You are designing the last segment of a robot finger. Datum: its joint axis, mid-width; y toward the finger's back, z to the tip.

It hinges between two cheeks 10.4 mm apart, on a 2.5 mm pin in two flanged bushes (4 mm outside, 3 mm long, flange 0.35 mm). The cheeks' ends are round, radius 4.9 about (y 0.6, z 0). Their palm-side edge passes y −4.3 at the axis and slopes 2.9° outward toward the knuckle.

A link 2 mm thick and 2.4 wide, with an eye of 2.15 mm radius, drives it through a 2.5 mm pin at (2.5, −3.2). With the joint at 92.5° the link runs from that pin toward −y, sloping 10.7° toward the tip.

A rubber pad is bonded on the line from (−3.6, 4.9) to (1.2, 36.8). Its key is 6.8 mm wide, 19.3 long and 1.2 deep, centred 13 mm along that line.

The joint folds 91° and must stop firmly at 92.5°. The pad takes 10 N at z 27. Keep the tip within z 40. Quantity: 1,600 a year.

10 N at 27 mm is only 0.27 N m, so 6061 is strong enough. I mill it from a block in three set-ups; a casting would still need its pin bores finished.

The tongue is 9.6 mm wide. With both bush flanges it fills 10.3 of the 10.4 mm between the cheeks, so the tip hardly rocks. A 2.2 mm slot takes the link, and the link's pin is pressed into a 2.48 mm hole.

Sloped shoulders beside the tongue are cut to lie flat on the cheeks' edges at 92.5°, so that the stop is a face and not a corner. Elsewhere they clear the round cheek ends by 0.35 mm.

The slot's floor lies at z −0.4, where the link clears it by 0.2 mm at the stop. The link's eye alone needs a floor only at z −0.75, but the joint wouldn't get to its stop with that: at about 91.5° the link's edge would strike the floor's palm-side end, and at 92.5° the two would overlap by 0.1 mm.

The body tapers from 14.0 mm wide to about 10.5, where a round nose begins that ends 36.8 mm out. The pocket for the pad's key is 7 mm wide and much deeper than the key, down to y 3. That lightens the tip and still leaves 1.4 mm of back wall.

The part in CadQuery (millimetres):

```python
"""Distal."""

import math
import cadquery as cq

PROXIMAL_L = 39.5
DISTAL_L = 36.8
PIN_D = 2.5
BUSH_D = 4
LUG_W = 9.6
SLOT_W = 2.2
ROOT_R = 6.7
ROOT_AT = (0.4, 0)
CHEEK_R = 4.9
CHEEK_Y = 0.6
TONGUE_R, TONGUE_AT, TONGUE_NECK_W, TONGUE_NECK_Z, TONGUE_HUB_R, TONGUE_SLOT_Z = 5.2, (0.65, -0.55), 7.4, -1.8, 2.8, -0.4  # the slot's floor clears the link at the stop
DISTAL_HALF, NOSE_R, BACK_R = (7.3, 5), 4.8, 2
DISTAL_SEAT, DISTAL_BACK, SHOULDER_GAP = ((-3.6, 4.9), (1.2, DISTAL_L)), 4, 0.35
MIDDLE_STOP = 92.5  # folded so far, the distal segment's shoulders lie flat on the proximal's cheeks
KEY_W = 7
DISTAL_KEY = (8, 28, 3)  # from z, to z, floor y
LINK_EYE_R = 2.15
LINK_B = (2.5, -3.2)
LEAD_IN = 0.3
TIGHT = -0.02


def polar(radius, degrees):
    return radius * math.cos(math.radians(degrees)), radius * math.sin(math.radians(degrees))


def turned(point, degrees):
    return polar(math.hypot(*point), math.degrees(math.atan2(point[1], point[0])) + degrees)


def side_view(points):
    """A side view's outline, extruded across the whole width."""
    return cq.Workplane("YZ").polyline(points).close().extrude(10, both=True)


def along(line, z):
    """The point of a side view's straight line at that z."""
    (y0, z0), (y1, z1) = line
    return y0 + (y1 - y0) * (z - z0) / (z1 - z0), z


PROXIMAL_SEAT = ((ROOT_AT[0] - ROOT_R, 0), (CHEEK_Y - CHEEK_R, PROXIMAL_L))


def bush_hole(d, width):
    """A hole along x with chamfers on both mouths."""
    x, r = width / 2, d / 2
    return (
        cq.Workplane("XY")
        .polyline([
            (-x - 0.5, 0), (-x - 0.5, r + LEAD_IN + 0.5), (-x + LEAD_IN, r),
            (x - LEAD_IN, r), (x + 0.5, r + LEAD_IN + 0.5), (x + 0.5, 0),
        ])
        .close()
        .revolve(360, (0, 0, 0), (1, 0, 0))
    )


def both_sides(body, width):
    """Cutters that leave that width standing inside a side view's outline."""
    return body.cut(cq.Workplane("XY").box(width, 40, 40))


def tongue_slot_floor(link_pin):
    return max(TONGUE_SLOT_Z, link_pin[1] + LINK_EYE_R + 0.3)


def end_segment(length, halves, seat, back, back_r, tongue, shoulder, link_pin, key):
    """A finger's or the thumb's last segment: a wedge with a round nose, and a slotted tongue for the fork before it."""
    (tongue_y, tongue_z), tongue_r = tongue
    rear = ((tongue_y + tongue_r, tongue_z), (back, length))
    neck = side_view([(-7, TONGUE_NECK_Z), (-7, -7), (7, -7), (7, TONGUE_NECK_Z)]).cut(
        cq.Workplane("YZ").circle(TONGUE_HUB_R).extrude(12, both=True)
    )
    slot = (
        cq.Workplane("XY", origin=(0, 0, tongue_slot_floor(link_pin) - 8))
        .box(SLOT_W, 16, 8, centered=(True, True, False))
    )
    link_hole = cq.Workplane("YZ").center(*link_pin).circle((PIN_D + TIGHT) / 2).extrude(10, both=True)
    # the pocket for the pad's key
    pocket = (
        cq.Workplane("XZ", origin=(0, key[2], 0))
        .center(0, (key[0] + key[1]) / 2)
        .slot2D(key[1] - key[0], KEY_W, 90)
        .extrude(8)
    )
    return (
        cq.Workplane("XZ")
        .polyline([(halves[0], tongue_z), (halves[1], length), (-halves[1], length), (-halves[0], tongue_z)])
        .close()
        .extrude(8, both=True)
        .edges("|Y and >Z")
        .fillet(NOSE_R)
        .intersect(side_view([along(seat, -2), along(seat, length + 1), along(rear, length + 1), along(rear, -2)]))
        .faces(">Y")
        .edges("not <Z")
        .fillet(back_r)
        .cut(both_sides(shoulder, LUG_W))
        .cut(side_view([(-9, -3), (-9, 2), (0, 2), (0, -3)]))
        .union(cq.Workplane("YZ").center(tongue_y, tongue_z).circle(tongue_r).extrude(LUG_W / 2, both=True))
        .cut(both_sides(neck, TONGUE_NECK_W))
        .cut(slot)
        .cut(bush_hole(BUSH_D, LUG_W))
        .cut(link_hole)
        .cut(pocket)
    )


rear, front = [turned((along(PROXIMAL_SEAT, PROXIMAL_L + z)[0], z), -MIDDLE_STOP) for z in (0, -8)]
shoulder = side_view([(front[0], -7), (8, -7), (8, 2.6), (rear[0], 2.6), rear, front]).union(
    cq.Workplane("YZ").center(CHEEK_Y, 0).circle(CHEEK_R + SHOULDER_GAP).extrude(10, both=True)
)

result = end_segment(DISTAL_L, DISTAL_HALF, DISTAL_SEAT, DISTAL_BACK, BACK_R, (TONGUE_AT, TONGUE_R), shoulder, LINK_B, DISTAL_KEY)
```
